Top plate of the robot's frame. Datum: robot axis, front −y; the plate's underside is at z = 884.

It stands on three posts, M5 from above, at (±55, 135) and (158, 40). The −x side has none, since the open door parks there; the door's screws reach z = 879.

On top:
- The door's pivot on the axis: a 12 mm bush comes up through the plate, and its 8 mm journal turns in two 608 bearings (22 mm outside), the lower of which stands on the plate, under a housing with three M3 screws on a 33 mm circle, the first at the front.
- A computer, M3, 92 × 62 about y = 75.
- The cap: feet at (±110, −55) and (±98, 15); M4 from below at (±148, 70) and (±90, 160).

Below: a control panel, M3 at (±68, 168). Cables pass at (92, 130) and (0, 140) in 28 mm grommets for 3 mm sheet.

The shells' inner radius is 203. Loads: 200 N down on the cap at y = 100; 78 N sideways at the pivot. 3,000 a year.

Everything here is on one level, so the part is a flat sheet of S235, 3.04 mm thick, laser-cut, tapped in a jig and zinc-plated. The thickness suits the grommets and gives M3 screws six turns of thread, which saves loose nuts.

The 18 mm bore at the axis does two jobs. It leaves the bearing's outer ring a 2 mm seat all round, and gives the turning bush 3 mm of clearance. The 78 N at the pivot passes from the housing into the plate, in its stiff direction.

The outline follows the fixings. It is straight across the front at y = −68, just ahead of the cap's front feet, 344 mm wide at the middle, and narrows to the rear to stay inside the shells. Corners have a 10 mm radius.

About two thirds of the cap's load come down at (±148, 70). The −x side overhangs, because the door needs that room, so its sag under the 200 N is to be tested.

CAD program (build123d, mm):

```python
"""Head plate, drawn with its underside at z = 0; on the robot that is z = 884."""

import math
from build123d import *

FLOOR_T = 9.53  # 3/8 inch
DECK = 3.04  # 11 gauge
CLEAR = {3: 3.4, 4: 4.5, 5: 5.5, 6: 6.6}  # ISO 273 medium
CASTER_H, PILLAR_L, SPACER_L, POST_L = 95, 104.3, 36, 315
FLOOR_TOP = CASTER_H + FLOOR_T
BASE_DECK_Z = FLOOR_TOP + PILLAR_L
BASE_DECK_TOP = BASE_DECK_Z + DECK
UPPER_DECK_Z = BASE_DECK_TOP + SPACER_L
UPPER_DECK_TOP = UPPER_DECK_Z + DECK
SHELF_Z = UPPER_DECK_TOP + POST_L
SHELF_TOP = SHELF_Z + DECK
HEAD_Z = SHELF_TOP + POST_L
PANEL_Y = 188
PANEL_W = 152
CAP_SCREWS = [(s * x, y) for x, y in ((148, 70), (90, 160)) for s in (-1, 1)]
HOUSING_PCD = 33
HOUSING_BORE = 18
BAY_BACK = 125
POST = 20
REAR_POST_X = 55
UPPER_POSTS = [(-REAR_POST_X, BAY_BACK + POST / 2), (REAR_POST_X, BAY_BACK + POST / 2), (158, 40)]
HEAD_OUTLINE = [(124, -68), (172, 28), (172, 62), (112, 158), (70, 186)]
BRACKET_FOOT = 28
BRACKET_EDGE = 8
GROMMET = (28, 22)
HEAD_WAY, AERIAL_WAY = (92, 130), (0, 140)
SCREEN_PC_Y = 75
SCREEN_PC_HOLES = (92, 62)


def around(radius, degrees):
    """x and y on a circle, from the front toward +x."""
    return radius * math.sin(math.radians(degrees)), -radius * math.cos(math.radians(degrees))


def corners(width, depth, x=0, y=0):
    return [(x + i * width / 2, y + j * depth / 2) for j in (-1, 1) for i in (-1, 1)]


def circles(diameter, places, mode=Mode.ADD):
    """Circles in the sketch in hand."""
    with Locations([tuple(p)[:2] for p in places]):
        Circle(diameter / 2, mode=mode)


def holes(diameter, places):
    circles(diameter, places, Mode.SUBTRACT)


def foot_screws(width, place=Location()):
    return [place * Pos(s * (width / 2 - BRACKET_EDGE), BRACKET_EDGE - BRACKET_FOOT, DECK) for s in (-1, 1)]


def hung(x, y, z, looks):
    """Where an angle bracket hangs under a deck; looks: the bearing of its face from the front."""
    return Pos(x, y, z) * Rot(0, 0, looks) * Rot(180, 0, 0)


def spots(places):
    return [p.position for p in places]


PANEL_AT = hung(0, PANEL_Y, HEAD_Z, 180)
HOUSING_SCREWS = [around(HOUSING_PCD / 2, a) for a in (0, 120, 240)]

with BuildPart() as plate:
    with BuildSketch() as outline:
        Polygon(*HEAD_OUTLINE, *[(-x, y) for x, y in HEAD_OUTLINE[::-1]], align=None)
        fillet(outline.vertices(), 10)
        holes(CLEAR[5], UPPER_POSTS)
        holes(CLEAR[4], CAP_SCREWS)
        holes(3, corners(*SCREEN_PC_HOLES, 0, SCREEN_PC_Y) + HOUSING_SCREWS + spots(foot_screws(PANEL_W, PANEL_AT)))
        holes(HOUSING_BORE, [(0, 0)])
        holes(GROMMET[0], [HEAD_WAY, AERIAL_WAY])
    extrude(amount=DECK)

result = plate.part
```
